- Meters oil onto the rib of a still bobbin basket, while the hook that carries this piece turns round it at up to 8,000 rpm.
- Datum: hook axis for radii; floor of the well for heights.
- Well in the hook's rim: 5.5 mm long, 2 mm wide, with round ends, centred at r 16 and 1.7 mm deep. A spout 2 mm wide opens from it toward the axis.
- Oil comes up a 1 mm hole at r 14.3, in the spout.
- Rib to be wiped: r 14.38, from 0.13 to 1.67 mm high.
- A flat steel plate is screwed down over the well.
- Sliding speed 12 m/s; oil at up to 70 °C.
- 20,000 a year.

Oil must seep, not flow, and the piece must rub on a fast rib without scoring it. Felt does both, and it is cut in one stroke by a punch and die ground to its outline; the 0.6 mm steps beside the tongue are too small to bend in steel rule.

The outline follows the well, 5.5 × 2 mm with round ends, so the spin cannot shift it. A tongue 2 mm wide runs down the spout to r 14.38, where it just touches the rib. It covers the outer part of the oil hole, toward which the spin throws the oil, so the felt takes it up.

The felt is 2 mm thick in a well 1.7 mm deep. The plate squeezes it by 0.3 mm, which holds it without glue or a fastener and keeps it against the floor. The squeezed tongue covers the rib's full height.

The model, in CadQuery:

```python
"""Oil wick. Its tongue wipes the rib.

The origin is the centre of the well, on its floor, 16 mm from the hook axis; Y points toward the axis.
"""

import cadquery as cq

RACE_R = 14.4
WELL_R = 16
WELL_L = 5.5
WELL_W = 2
WICK_T = 2  # the plate squeezes it into the well
RIB_R = RACE_R - 0.02


def well_prism(reach, height):
    """The wick's well, with a spout that reaches so far toward the axis."""
    spout = cq.Workplane("XY").box(WELL_W, reach, height, centered=(True, False, False))
    return cq.Workplane("XY").slot2D(WELL_L, WELL_W).extrude(height).union(spout)


result = well_prism(WELL_R - RIB_R, WICK_T)
```
